Last gear of a clockwork toy, on the shaft that turns both flippers. Datum: the point where that shaft's axis crosses the axis of the driving gear, at a right angle.

- Shaft: 3 mm steel, knurled, turning with this part. It can shift 0.3 mm either way along its axis. This part is pressed on over the shaft's end on the side where the gears mesh, so its inner end goes first.
- Driving gear: a crown gear of 24 teeth, module 0.5. Its teeth lie between 5.9 and 6.9 mm from its own axis. Their tips stand 3.65 mm from the shaft's axis and their roots 4.75 mm.
- The shaft must turn 1.5 times for each turn of the crown gear.
- Along the shaft, on the side where they mesh, there is room from 2.6 mm from the datum out to the case's round wall, which has a radius of 9.2 mm about the crown gear's axis.
- Torque is 3 N mm in use. It may reach about 60 N mm for a moment if the toy is forced.
- Up to about 175 rpm, greased, in water.
- 100,000 a year.

A ratio of 1.5 from 24 teeth makes this a pinion of 16, with a pitch radius of 4 mm. Forced, its teeth see 60 / 4 = 15 N.

The teeth are shifted outward by 0.3 module. Their tips then reach 4.65 mm, 0.1 mm short of the crown's roots, and their own roots lie at 3.53 mm, 0.12 mm inside the crown's tips. They are 2.4 mm wide, from 5.1 to 7.5 mm out, so they cover the crown's teeth with room on both sides.

A gear that narrow would have little grip on the shaft, so a hub 5.2 mm across and 4.9 mm long runs through it. Less the lead-in of 0.3 mm, the press is 4.6 mm long. The bore is 2.97 mm, and the shaft's knurl cuts into it. The hub ends 0.8 mm short of the inner wall, so it doesn't rub there.

The hub's outer edge lies 8.3 mm out, 0.52 mm from the case's round wall, so 0.22 mm is left when the shaft shifts its 0.3 mm. A hub that reached 8.6 mm would have only 0.22 mm before any shift, and could rub. The lead-in is at the hub's inner end, where the shaft enters.

Acetal runs quietly with little grease and doesn't mind water. It is injection moulded, parted on a face of the teeth.

The part in build123d (millimetres):

```python
"""Output pinion. The outer end of its hub lies on z = 0."""

import math
from build123d import *

RIB_DRAFT = 0.5
MODULE, PRESSURE, SHIFT, THINNING = 0.5, 20, 0.3, 0.04
OUTPUT_Z = 16
SHAFT_D = 2
CROSS_SHAFT_D = 3
LEAD_IN = 0.3
GRIP = 0.03  # every pressed shaft is knurled: its crests stand about 0.1 proud and cut 0.12 into the bore; they aren't drawn
OUTPUT_HUB_D = 5.2
OUTPUT_X, OUTPUT_W, OUTPUT_HUB_X, OUTPUT_HUB_L = -7.5, 2.4, -8.3, 4.9  # the hub's gated end stands clear of the inner wall, its outer end of the round one
STANDING = (Align.CENTER, Align.CENTER, Align.MIN)


def slope(degrees):
    return math.tan(math.radians(degrees))


def polar(radius, degrees):
    return radius * math.cos(math.radians(degrees)), radius * math.sin(math.radians(degrees))


def post(x, y, z0, z1, d, draft=RIB_DRAFT):
    """A round post that is d across at z1, and thicker toward z0."""
    return Solid.make_cone(d / 2 + abs(z1 - z0) * slope(draft), d / 2, abs(z1 - z0), Plane((x, y, z0), z_dir=(0, 0, z1 - z0)))


def socket(x, y, z0, z1, d, draft=RIB_DRAFT):
    """A hole that is d across at z1, with a lead-in at its mouth z0."""
    mouth = d + 2 * abs(z1 - z0) * slope(draft)
    hole = post(x, y, z0, z1, d, draft) if draft else rod((x, y, z0), (0, 0, z1 - z0), d, abs(z1 - z0))
    return hole.fuse(post(x, y, z0, z0 + math.copysign(LEAD_IN + 0.1, z1 - z0), mouth - 0.2, 45))


def rod(start, way, d, length):
    return Solid.make_cylinder(d / 2, length, Plane(start, z_dir=way))


def press_bore(z0, z1, shaft_d=SHAFT_D):
    """The hole for a knurled shaft, which enters at z0."""
    return socket(0, 0, z0, z1, shaft_d - GRIP, 0)


def teeth(count, shift, turn=0.0):
    """Involute teeth with round roots; the first one points to the angle turn."""
    pressure, pitch_r = math.radians(PRESSURE), MODULE * count / 2
    base_r, tip_r, root_r = pitch_r * math.cos(pressure), pitch_r + MODULE * (1 + shift), pitch_r - MODULE * (1.25 - shift)
    low_r = max(base_r, root_r + 0.2 * MODULE) if shift < 0 else root_r + 0.3 * MODULE

    def flank(r, side, k):
        angle = math.acos(min(base_r / r, 1))
        half = (MODULE * (math.pi / 2 + 2 * shift * math.tan(pressure)) - THINNING) / (2 * pitch_r) + math.tan(pressure) - pressure - math.tan(angle) + angle
        return polar(r, turn + 360 * k / count + side * math.degrees(half))

    with BuildSketch() as sketch:
        with BuildLine():
            for k in range(count):
                for side in (-1, 1):
                    ThreePointArc(*(flank(r, side, k) for r in (low_r, (low_r + tip_r) / 2, tip_r)))
                Line(flank(tip_r, -1, k), flank(tip_r, 1, k))
                ThreePointArc(flank(low_r, 1, k), polar(root_r, turn + 360 * (k + 0.5) / count), flank(low_r, -1, k + 1))
        make_face()
    return sketch.sketch


start = OUTPUT_X - OUTPUT_HUB_X
with BuildPart() as pinion:
    Cylinder(OUTPUT_HUB_D / 2, OUTPUT_HUB_L, align=STANDING)
    extrude(Pos(0, 0, start) * teeth(OUTPUT_Z, SHIFT, 90 + 180 / OUTPUT_Z), OUTPUT_W, dir=(0, 0, 1))
    add(press_bore(OUTPUT_HUB_L, 0, CROSS_SHAFT_D), mode=Mode.SUBTRACT)  # the shaft enters at the inner end

result = pinion.part
```
